A camera housing on an outdoor test rover is gripped by its dovetail rail between two jaws, and this is the one that stays put; a single piece is needed. Its foot stands on a base and its heel against a 2 mm high rib, and from these two faces the housing's underside lies 12 mm up, with the rail's edge 5 mm out; the rail is 3 mm high and its flanks lean inward at 60 degrees. Two M4 screws come up through the base 6 mm out, 10 mm either side of the jaw's middle, and reach 5 mm into it. Two M4 clamp screws arrive from the heel side at a height of 6 mm, 22 mm either side of the middle, and reach 6 mm in. The jaw may stand up to 15 mm out from the rib, and the housing weighs 0.8 kg.

What matters here is the match with the rail: a ledge to carry the housing and an undercut lip to hold it down. Both are milled in 6061.

The ledge is 12 mm above the foot and 5 mm deep. From its corner the lip leans back over the rail at 60 degrees to a height of 14.7 mm, an overhang of about 1.6 mm. It rises 2.7 mm along a 3 mm rail, so it never touches the housing's body and presses on the flank alone. The clamp screws pull at a height of 6 mm, between the rib at about 1 mm and the flank at about 13.4 mm, so some 40% of their pull reaches the flank, (6 - 1) / (13.4 - 1), and the rib takes the rest.

A length of 60 mm steadies the housing against yaw and leaves room for four threads. The clamp threads lie outside the foot threads, 12 mm apart along the jaw, so the blind holes don't meet. With a thickness of 12 mm, the clamp threads stay closed on the outside.

The part in build123d (millimetres):

```python
"""Fixed jaw."""

import math
from build123d import *

VALVE_D = 7.7
DOVETAIL_W = 42
DOVETAIL_ANGLE = 60
C_MOUNT = 25.4
BASE_W = 56
RIB_W = 32
JAW_L, JAW_T, JAW_H, JAW_SCREWS, CLAMP_SCREWS, CLAMP_Z = 60, (BASE_W - RIB_W) / 2, 14.7, (-10, 10), (-22, 22), 6
JAW_LEDGE = 12
PITCH = {3: 0.5, 4: 0.7, 5: 0.8, 6: 1, 8: 1.25, 10: 1.5, 12: 1.5, 16: 1.5, 22: 1.5, VALVE_D: 0.794, C_MOUNT: 0.794}  # fine from M12, as on glands
UP = (0, 0, 1)


def plain(at, along, d, depth):
    """A drilled hole that starts at a face and runs along a direction."""
    return {"at": list(at), "along": list(along), "d": d, "depth": depth}


def tapped(at, along, size, thread, through=False):
    """A tapped hole; a blind one is drilled two pitches deeper than its thread."""
    return plain(at, along, round(size - PITCH[size] + 0.01, 1), thread + 2 * PITCH[size]) | {"tap": size, "tap_depth": thread + 2 * PITCH[size] * through} | ({"depth": thread + 4 * PITCH[size]} if through else {})


def drill(holes):
    """Cuts holes out of the part that is being built."""
    cutters = []
    for h in holes:
        r, depth = h["d"] / 2, h["depth"]
        if "tap" in h:
            mouth = [(h["tap"] / 2, 0), (h["tap"] / 2, h["tap_depth"]), (r, h["tap_depth"])]
        elif "countersink" in h:
            mouth = [(h["countersink"] / 2, 0), (r, h["countersink"] / 2 - r)]
        else:
            mouth = [(r, 0)]
        half = Face(Wire.make_polygon([(x, 0, z) for x, z in [(0, 0), *mouth, (r, depth), (0, depth + 0.6 * r)]]))
        cutters.append(Plane(h["at"], z_dir=h["along"]).location * Solid.revolve(half, 360, Axis.Z))
    add(cutters, mode=Mode.SUBTRACT)


JAW_TOE = (DOVETAIL_W - RIB_W) / 2
JAW_LIP = JAW_TOE - (JAW_H - JAW_LEDGE) / math.tan(math.radians(DOVETAIL_ANGLE))
FIXED_JAW_HOLES = [tapped((x, 0, CLAMP_Z), (0, 1, 0), 4, 7.5) for x in CLAMP_SCREWS] + [tapped((x, JAW_T / 2, 0), UP, 4, 6.5) for x in JAW_SCREWS]
holes = FIXED_JAW_HOLES

with BuildPart() as jaw:
    with BuildSketch(Plane.YZ):
        Polygon((0, 0), (JAW_T, 0), (JAW_T, JAW_H), (JAW_LIP, JAW_H), (JAW_TOE, JAW_LEDGE), (0, JAW_LEDGE), align=None)
    extrude(amount=JAW_L / 2, both=True)
    drill(holes)

result = jaw.part
```
